The leads of a robot arm run through a flexible conduit. At each end, three identical discs in the fitting must hold them so that arm motion doesn't pull on the plugs.

- Fitting bore: 32 mm, with 9 mm of depth for the three discs.
- Contents: three air tubes of 4 mm; four leads of 5 mm; one each of 4.4, 3.5 and 3 mm.
- The seven leads arrive finished, with plugs too big for their holes. The air tubes have bare ends.
- Every line should keep the same place at both ends.
- The discs must stay in by themselves and keep dust out.
- The bundle twists as the elbow turns.
- Six per robot, so 1,800 a year.

Rubber can grip ten different lines without any screws, so each disc is 3 mm nitrile sheet, cut in one stroke on a steel-rule die.

The disc is 32.8 mm across, 0.8 mm over the bore, and stays in by its own squeeze. Each hole is 0.4 mm smaller than its line, which grips it and closes the gap round it.

One air tube takes the middle. The other nine lines stand on a 10.8 mm radius, 40° apart. Their centres are then 7.4 mm apart, so even the 4.6 mm holes of two neighbouring 5 mm leads keep 2.8 mm of rubber between them.

A slit runs from the rim to each of the seven lead holes, so that a lead is pushed in sideways with its plugs on. The air tubes are threaded through, so their holes stay whole. The central one needs no cut across the disc. As all discs share one pattern, a disc turned over at the other end keeps every line in its place.

CAD program (build123d, mm):

```python
"""Cable grip."""

import math
from build123d import *

def polar(radius, angle):
    return radius * math.cos(math.radians(angle)), radius * math.sin(math.radians(angle))


RUBBER_SQUEEZE = 0.8  # on the diameter, where a rubber piece holds by its own grip
FITTING_BORE = 32
LANE_D = {"air 2": 4, "earth": 3, "brake": 3.5, "trunk": 5, "air 3": 4, "user": 4.4, "air 1": 4, "lift": 5, "roll": 5, "elbow": 5}
LANES = dict(zip(LANE_D, [(0, 0), *[polar(10.8, 70 - 40 * k) for k in range(9)]]))  # across, and toward the inside of the arch
GRIP_T = 3
GRIP_PINCH = 0.4
GRIP_SLIT = 0.4
GRIP_D = FITTING_BORE + RUBBER_SQUEEZE


def cable_grip_blank():
    with BuildSketch() as blank:
        Circle(GRIP_D / 2)
        for lane, place in LANES.items():
            with Locations(place):
                Circle((LANE_D[lane] - GRIP_PINCH) / 2, mode=Mode.SUBTRACT)
                if not lane.startswith("air"):  # a lead with its plugs on is pushed in from the rim
                    Rectangle(FITTING_BORE, GRIP_SLIT, math.degrees(math.atan2(place[1], place[0])), align=(Align.MIN, Align.CENTER), mode=Mode.SUBTRACT)
    return blank.sketch


with BuildPart() as grip:
    extrude(cable_grip_blank(), amount=GRIP_T)

result = grip.part
```
